- Wall of a carried water tank that holds 15 L or more at a visible mark. Heights are from the ground; angles are in plan.
- Bottom: a dished disc 213.7 mm across, its 0.91 mm flange pointing down to 4.1 mm; floor at 18 mm. The joint must be watertight.
- A foot ring of 215.2 mm bore surrounds the base up to 25 mm.
- Rim: carries a flat lid at 493.5 mm, over a hoop of 2.5 mm wire, 262.5 mm mean diameter. The lid's skirt, 268.8 mm inside, reaches down to 471 mm.
- Four 12 mm threaded bushes at 482 mm height, at 32°, 148°, 212° and 328°, on a 260 mm outside diameter.
- A folded strap rests on the wall at 90°, 112.7 mm from the axis and 121 mm up.
- Loads: 21 L brim-full, 150 N thrust on the rim, 270 N lifting at two bushes.
- Stands wet for months. 2,000 a year.

Long wet storage and watertight joints suggest galvanised sheet, which takes soft solder. Water stresses a 0.61 mm wall by under 1 MPa, so the thin gauge serves, and beads supply the stiffness.

The wall is a cone, 215 mm across at the foot and about 262 mm near the top. It can be cut flat by laser and rolled, with no forming tool for the whole shell. A lock seam, soldered along its length, closes it at 269°, away from the bushes and the strap. The seam's hooks stop at 25.5 and 468 mm, so foot ring and rim meet a single thickness.

Three round beads, about 9.5 mm wide and 1.3 mm high, are swaged at 127, 412 and 465 mm. The middle one marks 17 L. Above them the wall steps in to 260 mm for the bushes, whose holes leave 0.05 mm for solder all round.

At the top the edge curls over the wire. At the bottom it folds 5 mm up inside the flange, which locks the bottom before soldering.

The part in FreeCAD (millimetres):

```python
"""Body."""

import math

import FreeCAD as App
import Part
from FreeCAD import Vector

BODY_T = 0.61
BASE_R, TOP_R, NECK_R = 107.5, 131.5, 130  # outside
BASE_Z, NECK_Z = 3, 470
BEADS, BEAD_W, BEAD_H = (127, 412, 465), 8, 1.6  # the middle bead is the fill line, 17 litres
SEAM_W, SEAM_AT, SEAM_Z = 8, -91, (25.5, 468)  # beyond SEAM_Z the hooks are notched away, and the edges butt
HEM_H = 5  # the body's edge, folded up inside the bottom's flange
WIRE_D = 2.5
FOOT_H = 25
BOTTOM_T = 0.91
SOLDER = 0.05
LID_Z = 495
LID_T = 1.52
SCREW_Z, SCREW_AT = 482, 32
LID_SCREWS = (180 - SCREW_AT, 180 + SCREW_AT, SCREW_AT, -SCREW_AT)  # two through the handle
LID_NUT_D = 12
WIRE_R, WIRE_Z = NECK_R + WIRE_D / 2, LID_Z - LID_T - BODY_T - WIRE_D / 2  # the rim seats under the lid's flat
BOTTOM_Z = BASE_Z + BODY_T + BOTTOM_T / 2 + SOLDER


def wall_r(z):
    return BASE_R + (TOP_R - BASE_R) * (z - FOOT_H) / (NECK_Z - FOOT_H)


def bends(points, radius, inset):
    """The rounded corners of a polyline, each as start, middle and end, moved to its left by inset."""
    arcs = []
    for before, corner, after in zip(points, points[1:], points[2:]):
        u = (corner - before).normalize()
        v = (after - corner).normalize()
        turn = math.atan2(u.cross(v).z, u.dot(v))
        r = math.copysign(radius, turn)
        n_u, n_v = Vector(-u.y, u.x, 0), Vector(-v.y, v.x, 0)
        centre = corner - u * (radius * math.tan(abs(turn) / 2)) + n_u * r
        arcs.append([centre - n * (r - inset) for n in (n_u, (n_u + n_v).normalize(), n_v)])
    return arcs


def curl(radius, angle):
    """A point of the profile around the rim's wire."""
    a = math.radians(angle)
    return Vector(WIRE_R + radius * math.cos(a), WIRE_Z + radius * math.sin(a), 0)


hem = BODY_T + SOLDER + BOTTOM_T / 2
beads = [
    Vector(wall_r(z + rise) + out, z + rise, 0)
    for z in BEADS
    for rise, out in ((-BEAD_W / 2, 0), (0, BEAD_H), (BEAD_W / 2, 0))
]
wall = [
    Vector(BASE_R, BOTTOM_Z, 0),
    Vector(BASE_R, FOOT_H + 1, 0),
    *beads[:-1],
    Vector(NECK_R, NECK_Z - 1, 0),
    Vector(NECK_R, WIRE_Z, 0),
]

# outside of the sheet, from the hem up to the rim
arcs = [
    [
        Vector(BASE_R - 2 * hem, BOTTOM_Z, 0),
        Vector(BASE_R - hem, BOTTOM_Z - hem, 0),
        Vector(BASE_R, BOTTOM_Z, 0),
    ]
]
arcs += bends(wall, 4, 0)

# rim, curled over the wire
arcs.append([Vector(NECK_R, WIRE_Z, 0), curl(WIRE_D / 2, 47.5), curl(WIRE_D / 2, -85)])
arcs.append(
    [
        curl(WIRE_D / 2 + BODY_T, -85),
        curl(WIRE_D / 2 + BODY_T, 47.5),
        Vector(NECK_R - BODY_T, WIRE_Z, 0),
    ]
)

# inside of the sheet, back down to the hem
arcs += [[end, middle, start] for start, middle, end in reversed(bends(wall, 4, BODY_T))]
arcs.append(
    [
        Vector(BASE_R - BODY_T, BOTTOM_Z, 0),
        Vector(BASE_R - hem, BOTTOM_Z - hem + BODY_T, 0),
        Vector(BASE_R - 2 * hem + BODY_T, BOTTOM_Z, 0),
    ]
)

# straight lines join the arcs, and the hem's edge closes the profile
edges = []
for arc, following in zip(arcs, arcs[1:]):
    edges += [Part.Arc(*arc).toShape(), Part.makeLine(arc[-1], following[0])]
edges.append(Part.Arc(*arcs[-1]).toShape())
edges += Part.makePolygon(
    [
        arcs[-1][-1],
        Vector(BASE_R - 2 * hem + BODY_T, BOTTOM_Z + HEM_H, 0),
        Vector(BASE_R - 2 * hem, BOTTOM_Z + HEM_H, 0),
        arcs[0][0],
    ]
).Edges
profile = Part.Face(Part.Wire(edges)).rotated(Vector(0, 0, 0), Vector(1, 0, 0), 90)
body = profile.revolve(Vector(0, 0, 0), Vector(0, 0, 1), 360)

# soldered lock seam, its four layers as one
low, high = [Vector(wall_r(z) + BODY_T - 0.1, 0, z) for z in SEAM_Z]
seam_t = 4 * BODY_T + 0.2
seam = Part.makeBox(seam_t, SEAM_W, (high - low).Length, Vector(-seam_t / 2, -SEAM_W / 2, 0))
seam = seam.makeFillet(2 * BODY_T, [edge for edge in seam.Edges if edge.Length > 2 * SEAM_W])
seam.Placement = App.Placement(low, App.Rotation(Vector(0, 0, 1), high - low))
body = body.fuse(seam.rotated(Vector(0, 0, 0), Vector(0, 0, 1), SEAM_AT))

for angle in LID_SCREWS:
    hole = Part.makeCylinder(LID_NUT_D / 2 + SOLDER, 4, Vector(NECK_R - 2, 0, SCREW_Z), Vector(1, 0, 0))
    body = body.cut(hole.rotated(Vector(0, 0, 0), Vector(0, 0, 1), angle))

result = body
Part.show(result)
```
